This lid closes the rear of a robot's deck above the battery. It is joined to the rear cover and comes off with it. Datum: the robot's centre and the deck's top face.

- Outside: a rim whose inner edge is 16 mm inside a plan of 730 × 540 mm with 200 mm corners.
- In front: another deck sheet, ending at 151.5 mm behind the centre.
- Middle: a round lift guard, 383 mm outside, moves up and down through the deck.
- Battery: its top is 9 mm below the deck's top face.
- Four screw pockets hang under the lid, 20 mm wide and 22 long inside, at 180 mm to each side and 172 and 236 mm behind the centre.
- For removal the lid rises 17 mm, then slides back. Screw tips overhead are 18.5 mm above the deck's top face.
- Visible gaps about 1 mm. No load but its own weight.

Only 1.5 mm remains between the raised lid and the screw tips overhead, so nothing may stand on top. The battery is close below. A flat sheet suits both: 1.5 mm of DC01 leaves 7.5 mm over the battery and weighs 0.9 kg. With no load to carry it needs no bends, and the four pockets, screwed to the rear cover, hold it in shape.

The outline follows the rim with a 1 mm gap, and the front edge lies 1 mm from the next deck sheet. Towards the middle it is cut to a 195 mm radius, 3.5 mm clear of the moving guard.

Four openings of 19 × 21 mm lie over the pockets. They are 0.5 mm smaller on every side, so the sheet covers the pockets' edges and the weld stays underneath.

Laser cutting makes the whole shape in one pass. The upper and lower edges are broken by 0.25 mm with a brush, then the lid is powder coated. Breaking only the upper ones would leave the lower edges sharp, and fingers close round them when the cover is lifted off and carried.

The part in CadQuery (millimetres):

```python
"""Battery lid. It comes off with the rear shell."""

import cadquery as cq

WIDTH = 540
LENGTH = 730
CORNER = 200
SIDES = (1, -1)
SHEET = 1.5
SEAM = 1
EDGE_BREAK = 0.25  # on the upper and lower edges
REAR_SEAM = 152
RIM_W = 16
DECK_HOLE = 390
DECK_INSET = RIM_W + SEAM
REAR_POCKETS = {(180, 172): 25, (180, 236): 90}  # place: direction from it to the rim in degrees, not used here
POCKET = (20, 22)


def pair(x, y):
    return [(s * x, y) for s in SIDES]


def plan(inset=0):
    return (
        cq.Workplane("XY")
        .rect(WIDTH - 2 * inset, LENGTH - 2 * inset)
        .extrude(-SHEET)
        .edges("|Z")
        .fillet(CORNER - inset)
    )


def span(x0, x1, y0, y1):
    """A rectangle between its edges."""
    return (
        cq.Workplane("XY")
        .moveTo((x0 + x1) / 2, (y0 + y1) / 2)
        .rect(abs(x1 - x0), abs(y1 - y0))
        .extrude(-SHEET)
    )


def deck_pockets(places):
    return (
        cq.Workplane("XY")
        .pushPoints([p for x, y in places for p in pair(x, y)])
        .rect(POCKET[0] - 1, POCKET[1] - 1)
        .extrude(-SHEET)
        .edges("|Z")
        .fillet(0.5)
    )


lid = (
    plan(DECK_INSET)
    .cut(cq.Workplane("XY").circle(DECK_HOLE / 2).extrude(-SHEET))
    .cut(span(-WIDTH, WIDTH, -LENGTH, REAR_SEAM + SEAM / 2))
    .cut(deck_pockets(REAR_POCKETS))
    .faces("|Z")
    .edges()
    .chamfer(EDGE_BREAK)
)

result = lid
```
